We need 600,000 of these a year, four to a table grill of 1.1 kg. Each keeps a corner of the plastic base off the table, so that air reaches the slots in its floor, and stops the grill sliding on polished wood.

Take the centre of the hole in the base's underside as datum. The hole is 6.0 mm in diameter and goes through a floor 1.8 mm thick. Stay within 9 mm of the hole's axis below the floor, and within 8 mm above its upper face. Leave at least 4 mm of air under the base.

Worst load is 25 N straight down, when someone presses on one corner of the grill. The surroundings are warm, with some fat and water. It goes in by hand, without tools or glue, and must stay in when the grill is lifted and dragged.

Grip on wood and a push fit both point to rubber. EPDM stands warmth and water, but it swells and softens in fat, which drips and splashes bring to the table here. The foot is therefore of nitrile rubber, which stands all three. Compression moulding suits a small round plug.

The pad is 5 mm high and 15 mm across at the top, narrowing to the table with a rounded edge. About 10.5 mm of its face lies flat, so 25 N presses on 87 mm² with 0.29 MPa, which is mild for rubber and for a table top.

A 6 mm stem fills the hole. Above the 1.8 mm floor it swells to a 7.4 mm barb, 0.7 mm a side, which squeezes through by hand and then holds behind the floor. The nose tapers to 4.4 mm to find the hole. The barb is small enough to strip out of the mould, so the tool needs no slides.

CAD program (CadQuery, mm):

```python
"""Foot, of nitrile rubber."""

import cadquery as cq

FOOT_H = 5
FOOT_D = 15
WALL = 1.8
STEM_D = 6
BARB = 0.7

stem, barb = STEM_D / 2, STEM_D / 2 + BARB
plug = [(stem, 0), (stem, WALL), (barb, WALL), (barb, WALL + 0.6), (stem - 0.8, WALL + 3), (0, WALL + 3)]

foot = (
    cq.Workplane("XZ")
    .polyline([(0, -FOOT_H), (FOOT_D / 2 - 1, -FOOT_H), (FOOT_D / 2, 0), *plug])
    .close()
    .revolve(360, (0, 0, 0), (0, 1, 0))
    .faces("<Z")
    .edges()
    .fillet(1.5)
)

result = foot
```
